Passes drive between a wheel axle and its neighbours along one side of a pipe crawler. Measured inward from the collar on the axle:

- Axle: 12 mm, with a 4 x 4 x 10 key to DIN 6885; the collar's face is at 0.
- Bearing 6001: its inner ring, 17.1 mm outside, starts at 11.5 and must be held against its seat by this part.
- Mating gears: module 1.5, 25 teeth, 20°, at 37.5 mm centres; their teeth cover -1 to 7. The ratio is 1:1.
- Chamber: 21 mm radius round the axle.
- Torque 5.7 N m steady, 10.5 N m peak, in both directions, at 70 rpm, in grease.
- 1,200 a year.

A 1:1 ratio at 37.5 mm centres fixes 25 teeth of module 1.5. The tip radius is 20.25 mm, which clears the chamber by 0.75.

The teeth fill the 7 mm between the collar and the mating gear's inner end. At the peak they carry 10.5 / 0.01875 = 560 N, and the root sees about 560 / (7 × 1.5 × 0.34) = 157 MPa, reversing with the drive. I use 42CrMo4, bought quenched and tempered, so nothing distorts after cutting.

The remaining 4.5 mm to the bearing is a hub of 17 mm diameter. It presses on the inner ring only and saves a separate spacer. It is thin over the keyway, down to 0.45 mm at the corners, so it only spaces; the toothed part takes the torque.

The blank is turned with its 12.02 mm bore, the keyway is broached, and the teeth are hobbed past the smaller hub. A 0.5 mm chamfer clears the corner at the axle's collar. Blackening holds off rust in store.

The model, in CadQuery:

```python
"""Axle gear. z = 0 is the inner end of the teeth; the axle's collar lies at z = 7, and inward is -z."""

import math
import cadquery as cq

MODULE, TEETH = 1.5, 25
GEAR_Y = 48.5
GEAR_W = 7
INNER_BEARING_Y = 36


def flank(module, teeth, backlash):
    """(radius, half angle) of a 20 degree involute tooth from root to tip."""
    pitch, pressure = module * teeth / 2, math.radians(20)
    base, root, tip = pitch * math.cos(pressure), pitch - 1.25 * module, pitch + module
    half = (math.pi * module - backlash * 2) / (4 * pitch) + math.tan(pressure) - pressure
    radii = [base + (tip - base) * f for f in (0, 0.13, 0.36, 0.66, 1)]
    points = [(r, half - math.tan(math.acos(base / r)) + math.acos(base / r)) for r in radii]
    return [(root, points[0][1])] + points


def gear(module, teeth, backlash):
    """The outline of a spur gear with a tooth on +x."""
    side, pitch = flank(module, teeth, backlash), 2 * math.pi / teeth
    at = lambda r, a: (r * math.cos(a), r * math.sin(a))
    root, tip = side[0], side[-1]
    profile = cq.Workplane("XY").moveTo(*at(root[0], -root[1]))
    for k in range(teeth):
        a = k * pitch
        up, down = [at(r, a - h) for r, h in side], [at(r, a + h) for r, h in side]
        profile = (
            profile.lineTo(*up[1])
            .threePointArc(up[2], up[3])
            .threePointArc(up[4], up[5])
            .threePointArc(at(tip[0], a), down[5])
            .threePointArc(down[4], down[3])
            .threePointArc(down[2], down[1])
            .lineTo(*down[0])
            .threePointArc(at(root[0], a + pitch / 2), at(root[0], a + pitch - root[1]))
        )
    return profile.close()


hub = INNER_BEARING_Y + 8 - GEAR_Y
wheel = (
    gear(MODULE, TEETH, 0.06)
    .extrude(GEAR_W)
    .faces("<Z")
    .workplane()
    .circle(17 / 2)
    .extrude(-hub)
    .faces("<Z")
    .workplane()
    .hole(12.02)
    .edges(cq.selectors.NearestToPointSelector((0, 0, GEAR_W)))
    .chamfer(0.5)
)

# DIN 6885 keyway
keyway = (
    cq.Workplane("XY")
    .workplane(offset=hub)
    .box(7.8, 4, GEAR_W - hub, centered=(False, True, False))
)

result = wheel.cut(keyway)
```
